Design the shaft on which a strapping machine's coil of strap turns. It is held at the rear only, so that coils can be changed from the front. Positions are from the coil's middle, positive to the rear.

- Two reel flanges with 16.4 mm bores clamp the coil. Their hubs end at -65 and +65. A hand nut, M16 with 38 mm of thread, tightens them from the front, and the rear hub needs something to bear on.
- Two ball bearings, 17 x 35 x 10, sit in a fixed hub at 118 to 128 and 168 to 178. They must not be preloaded along the shaft.
- A washer with an M6 screw keeps the shaft in at the rear.
- Coil and flanges weigh about 12 kg. If the coil jams, the strap can pull with 500 N, at worst from the coil's front edge at about -89.
- The quantity is 1,000 a year.

Loading from the front means an overhung shaft that gets no thicker toward its free end. From -90 to 65 it is 16 mm across, so the flanges slide over it. The front end is threaded M16, and 25 mm of it stands beyond the hub for the nut.

A 22 mm collar from 65 to 118 does two jobs: the rear flange bears on one side, and the first bearing's inner ring on the other. Behind it, a 17 mm seat carries both bearings and runs on to 178.5. That is half a millimetre past the second bearing, so the end washer cannot squeeze them.

The worst section is at the first bearing's shoulder. A jam puts 500 N at 207 mm and the coil 120 N at 118 mm, together 118 Nm, or about 245 MPa. C45 carries that without yielding. The shaft is turned from both ends, with a chamfer at the front to start the nut.

CAD program (CadQuery, mm):

```python
"""Reel shaft."""

import cadquery as cq

PITCH = {2: 0.4, 3: 0.5, 4: 0.7, 5: 0.8, 6: 1, 16: 2}
SHAFT_D = 17
COLLAR_D = 22
FLOAT = 0.5
REEL_BOSS = 65
SUPPORT_Y = 178
HUB_L = 60
SPINDLE_D = 16
SPINDLE_END = -90


def blind_thread(body, d, depth):
    body = body.faces(">Z").workplane().hole(d, depth)
    return body.faces(">Z").workplane().hole(d - PITCH[d], depth + 4 * PITCH[d])


def turned(*profile):
    """A (radius, height) profile revolved about z."""
    return cq.Workplane("XZ").polyline(profile).close().revolve(360, (0, 0, 0), (0, 1, 0))


def reel_shaft_profile():
    r, seat, end = SPINDLE_D / 2, SUPPORT_Y - HUB_L, SUPPORT_Y + FLOAT
    return [(r - 1.5, SPINDLE_END), (r, SPINDLE_END + 1.5), (r, REEL_BOSS), (COLLAR_D / 2, REEL_BOSS), (COLLAR_D / 2, seat),
            (SHAFT_D / 2, seat), (SHAFT_D / 2, end - 0.5), (SHAFT_D / 2 - 0.5, end)]


shaft = turned((0, SPINDLE_END), *reel_shaft_profile(), (0, SUPPORT_Y + FLOAT))

result = blind_thread(shaft, 6, 12)
```
